Turned by the key, this piece first lifts a padlock's catch and then swings its ring-shaped shackle open. Datum: plug axis, angles from x, drawn locked. The key turns it 94° clockwise, and 1° past locked on return.

- Plug tail: 9.92 mm with a flat at y = −4. There is 2.05 mm along it, up to a clip. No backlash.
- Shackle notch: its flanks lie 4.4 mm above and 1.8 mm below a line from the axis at −53°, its floor 20.4 mm out. The ring turns about (0, 4.5) and must travel 67°.
- Catch finger: round end of 1.2 mm radius, centred at (8.86, −0.30). The catch turns about (14.5, 3.5), and a gap of 0.25 mm lets the ring turn 1° before it would meet the catch. By then the finger must be pushed out to 9.7 mm from the axis, where the catch clears the ring. It must then go on to 10.2 mm, and be held there.
- Two fixed 4 mm pins at (±11.18, −4.82) end the turn.
- 0.5 N·m from the key, 10,000 openings, damp.
- 200,000 a year.

Three jobs at three radii fit one flat blank, 2 mm thick, of hard-rolled stainless 301 strip. It resists wear without a hardening step.

- **Arm**, at −43.5°: a nose of 1.5 mm radius, centred 17.5 mm out, lies against the notch's upper flank when locked. That leaves 3.2 mm to the other flank, and this idle travel gives the catch time to lift: in 10.5° of key turn the finger comes out to 9.6 mm, and it passes 9.7 mm when the ring has turned 0.8°. The arm is 4 mm wide where it meets the pins, which places both stops, and narrows to 2.4 mm at the nose. At the hub's edge 0.5 N·m on the nose bends it to 29 × 10.2 / 5.33 = 55 MPa.
- **Lobe**: 9 mm radius from 7° to 102°. It starts just beside the finger and is still under it after 94°.
- **Hub**: 7.3 mm radius, which clears the resting finger by about 0.4 mm.

The D hole is broached 0.04 mm under the tail's size, to take out the backlash.

The model, in CadQuery:

```python
"""Cam."""

import math

import cadquery as cq

LEVER_T = 2
LEVER_CORNER_R = 0.8
ARM_AT = -43.5
ARM_L = 17.5
ARM_W = 4
ARM_STRAIGHT = 12.5
ARM_NECK = 2.4
NOSE_R = 1.5
HUB_R, LOBE_R, LOBE_FROM, LOBE_TO = 7.3, 9, 7, 102
CAM_FIT = 0.04  # takes out the backlash, and is too light to pinch the keyway
BORE_D = 10
PLUG_PLAY = 0.08
PLUG_D = BORE_D - PLUG_PLAY
TAIL_FLAT = 4


def polar(radius, angle):
    return radius * math.cos(math.radians(angle)), radius * math.sin(math.radians(angle))


def cam_hole():
    radius = (PLUG_D - CAM_FIT) / 2
    flat_y = CAM_FIT / 2 - TAIL_FLAT
    flat_x = math.sqrt(radius**2 - flat_y**2)
    return (
        cq.Workplane("XY")
        .moveTo(-flat_x, flat_y)
        .threePointArc((0, radius), (flat_x, flat_y))
        .close()
        .extrude(LEVER_T)
    )


hole, side = cam_hole(), [(0, ARM_W / 2), (ARM_STRAIGHT, ARM_W / 2), (ARM_L, ARM_NECK / 2)]

# the lobe lifts the catch and holds it up
lobe = (
    cq.Workplane("XY")
    .lineTo(*polar(LOBE_R, LOBE_FROM))
    .threePointArc(polar(LOBE_R, (LOBE_FROM + LOBE_TO) / 2), polar(LOBE_R, LOBE_TO))
    .close()
    .extrude(LEVER_T)
)

# the arm drives the shackle, between two stop pins
arm = (
    cq.Workplane("XY")
    .transformed(rotate=(0, 0, ARM_AT))
    .circle(HUB_R)
    .extrude(LEVER_T)
    .polyline([(x, -y) for x, y in side] + side[::-1])
    .close()
    .extrude(LEVER_T)
    .moveTo(ARM_L, 0)
    .circle(NOSE_R)
    .extrude(LEVER_T)
)

cam = (
    arm.union(lobe)
    .edges("|Z")
    .filter(lambda e: math.hypot(e.Center().x, e.Center().y) < ARM_L)
    .fillet(LEVER_CORNER_R)
    .cut(hole)
)

result = cam
```
